- Carries a rubber tube that stops a disk drive's actuator at the end of its swing. Two per drive, 2,000,000 a year.
- Heights from the upper face of the lower steel yoke. The upper yoke's inner face is at 9.2 mm; it rests on seats of its own and must not be propped up.
- Both yokes are 3.0 mm thick with 3.1 mm holes. Under the lower one the aluminium base has a 3.0 mm hole, 2.0 mm deep.
- The post also locates the lower yoke on the base, and drops in by hand or gripper.
- Rubber tube: 6.4 mm outside, with a wall of at least 1.2 mm.
- Worst load: 100 N sideways at 4.6 mm height, from a runaway actuator.
- Nothing may stand out above the upper yoke. Clean air, no rust.

A plain pin with a spigot at each end does all of this, and it can be headed from wire without cutting. I use C10C steel, nickel plated.

The body is 3.6 mm across, which leaves the rubber a 1.4 mm wall and gives a 0.25 mm shoulder on the lower yoke. It is 9.0 mm long, so it stays 0.2 mm short of the upper yoke and can't prop it up.

Both spigots are 2.94 mm: a slip fit with 0.06 mm of play in the base. The lower one is 4.7 mm long and reaches 1.7 mm into the base; the upper is 2.7 mm and ends inside its yoke. Their tips are chamfered for entry.

If the post bears only at its very ends, 16.4 mm apart, 100 N makes 403 N mm, or 88 MPa in the body. Soft steel is enough.

The part in CadQuery (millimetres):

```python
"""Yoke post. Carries a crash stop. It slips through the bottom yoke into the base, and the top yoke holds its other end.
Drawn upside down: z = 0 is the shoulder under the top yoke, 9.0 mm above the bottom yoke's upper face, and +z points down to the base."""

import cadquery as cq

COIL_T = 2.4
MAGNET_T = 3
AIR_GAP = 0.4
YOKE_GAP = COIL_T + 2 * (AIR_GAP + MAGNET_T)
POST_D = 3.6
POST_L = YOKE_GAP - 0.2
SPIGOT_D = 2.94
SPIGOTS = (2.7, 4.7)

result = (
    cq.Workplane("XY")
    .circle(POST_D / 2)
    .extrude(POST_L)
    .faces("<Z")
    .workplane(origin=(0, 0, 0))
    .circle(SPIGOT_D / 2)
    .extrude(SPIGOTS[0])
    .faces(">Z")
    .workplane(origin=(0, 0, 0))
    .circle(SPIGOT_D / 2)
    .extrude(SPIGOTS[1])
    .faces("<Z or >Z")
    .edges()
    .chamfer(0.2)
)
```
